A small plastic wheel at each end of a pool robot needs something to turn on. It runs in an acetal fork. Measured from the outer face of one arm, the first arm ends at 5.1 mm, the second begins at 17.9 mm and ends at 23 mm. Both arms have a through hole of 3.96 mm on one line. The wheel's hub is 11.8 mm long, with a bore of 4.24 mm, and must turn on your part while your part stays still in the fork.

The worst load is 40 N across the middle, when a robot full of water is set down on this wheel. Fitting should take one push from one side, and nothing may stick out on the far side. It is always wet, with chlorine or salt. Yearly need: 60,000.

The holes ask for a 4 mm pin, which presses in with 0.04 mm and leaves the wheel 0.24 mm of play. Taken as a beam over the 12.8 mm gap, 40 N gives 128 N mm, or 20 MPa on this diameter. Strength is no issue, so the water picks the material: stainless 316.

One blow on a heading machine forms the head, 6 mm across and 1 mm high, which stops the pin at the first arm. A knurl rolled under the head keeps it from turning with the wheel.

The shank is 21.5 mm long. It fills 3.6 mm of the second arm and ends 1.5 mm below its outer face, so nothing protrudes. The tip is chamfered to find the second hole after passing through the wheel.

The part in build123d (millimetres):

```python
"""Guide pin. Knurled under its head, where it sits in the fork's first arm; the knurl is not drawn.
z = 0 is that arm's outer face, under the head, and the shank runs down to -z."""

from build123d import *

GUIDE_PIN_D = 4
GUIDE_PIN_LENGTH = 21.5


def outline(corners, plane=Plane.XZ):
    """A closed sketch through corners; a third number rounds that corner."""
    points = [c[:2] for c in corners]
    if sum(a[0] * b[1] - b[0] * a[1] for a, b in zip(points, points[1:] + points[:1])) < 0:
        points.reverse()
    with BuildSketch(plane) as sketch:
        Polygon(*points, align=None)
        for corner in corners:
            if len(corner) == 3:
                fillet(sketch.vertices().sort_by_distance(corner[:2])[0], corner[2])
    return sketch.sketch


def turned(corners, span=360):
    """A section (radius, height) revolved about z; a part of a turn lies evenly about +x."""
    with BuildPart() as solid:
        revolve(outline(corners, Plane.XZ.rotated((0, 0, -span / 2 if span < 360 else 0))), Axis.Z, span)
    return solid.part


GUIDE_PIN_PROFILE = [(0, -GUIDE_PIN_LENGTH), (GUIDE_PIN_D / 2 - 0.4, -GUIDE_PIN_LENGTH), (GUIDE_PIN_D / 2, 0.5 - GUIDE_PIN_LENGTH), (GUIDE_PIN_D / 2, 0), (3, 0), (3, 0.7), (2.7, 1), (0, 1)]

with BuildPart() as pin:
    add(turned(GUIDE_PIN_PROFILE))

result = pin.part
```
